Each road wheel of a small tracked robot is a pair of equal discs, and this is the disc. Its partner's inner face is 15 mm away, held by three hexagon standoffs for M3 screws, 5 mm across flats and 9 mm from the axis; a corner that points outward reaches 11.9 mm. A flanged ball bearing, 5 by 9 by 3 mm with a 10.2 by 0.6 mm flange, sits in its centre, flange toward the partner. The rim rolls on nylon links with windows 5 mm long; their guide horns stand 5 mm inward and pass between the discs. The worst pull on a wheel is 74 N, shared by the pair. Quantity: 3,600 a year, in dusty rooms.

The guide horns decide the diameter. They reach 5 mm inside the rim and must miss the standoffs' corners at 11.9 mm, as nothing keeps a flat outward, so the disc has to exceed 33.8 mm. I take 35 mm, which leaves 0.6 mm. At that size the rim dips only 0.18 mm into a 5 mm window, so 0.4 mm stays clear even there.

I cut it by laser from 2 mm stainless 304 and tumble it, so the rim is smooth on the nylon. A laser edge is too rough for a bearing, so the centre is cut small, then drilled and reamed to 9.03 mm. The 0.03 mm leaves room for retaining compound, and a 0.2 mm chamfer on the flange's side leads the bearing in.

Three windows leave a 3.2 mm rim and three spokes, with a 3.2 mm screw hole in each spoke. The hub's sides flare into the spokes, so metal is kept round the bearing and the screws.

The part in CadQuery (millimetres):

```python
"""Wheel disc."""

from math import radians, sin
import cadquery as cq

PLATE = 2  # thickness of the disc
WHEEL_D = 35
SPOKES, SCREW_R, DISC_HOLE = 3, 9, 3.2
WHEEL_RIM_R = 14.3
DISC_HUB_R = 6.7
SPOKE_FLARE = 8
BEARING_D = 9
SEAT_D, SEAT_LEAD_IN = BEARING_D + 0.03, 0.2  # room for retaining compound, which cures with the wheel clamped on its axle


def disc_window(rim_r, corner_r):
    """The opening between two spokes, about +x: inside the rim, outside a hub whose sides flare into the spokes."""
    reach = 2 * rim_r
    flank = DISC_HUB_R + reach * sin(radians(SPOKE_FLARE))
    return (
        cq.Workplane("XY")
        .polyline([(DISC_HUB_R - 0.2, 0), (flank, -reach), (reach, 0), (flank, reach)])
        .close()
        .extrude(PLATE)
        .edges("|Z")
        .edges("<X")
        .fillet(8)
        .intersect(cq.Workplane("XY").circle(rim_r).extrude(PLATE))
        .edges("|Z")
        .edges("<Y or >Y")
        .fillet(corner_r)
    )


disc = (
    cq.Workplane("XY")
    .circle(WHEEL_D / 2)
    .extrude(PLATE)
    .faces(">Z")
    .workplane(origin=(0, 0, PLATE))
    .polarArray(SCREW_R, 0, 360, SPOKES)
    .hole(DISC_HOLE)
)

window = disc_window(WHEEL_RIM_R, 1.3)
for i in range(SPOKES):
    disc = disc.cut(window.rotate((0, 0, 0), (0, 0, 1), (2 * i + 1) * 180 / SPOKES))

result = (
    disc.faces(">Z")
    .workplane(origin=(0, 0, PLATE))
    .cskHole(SEAT_D, SEAT_D + 2 * SEAT_LEAD_IN, 90)  # seat of an MF95ZZ bearing
)
```
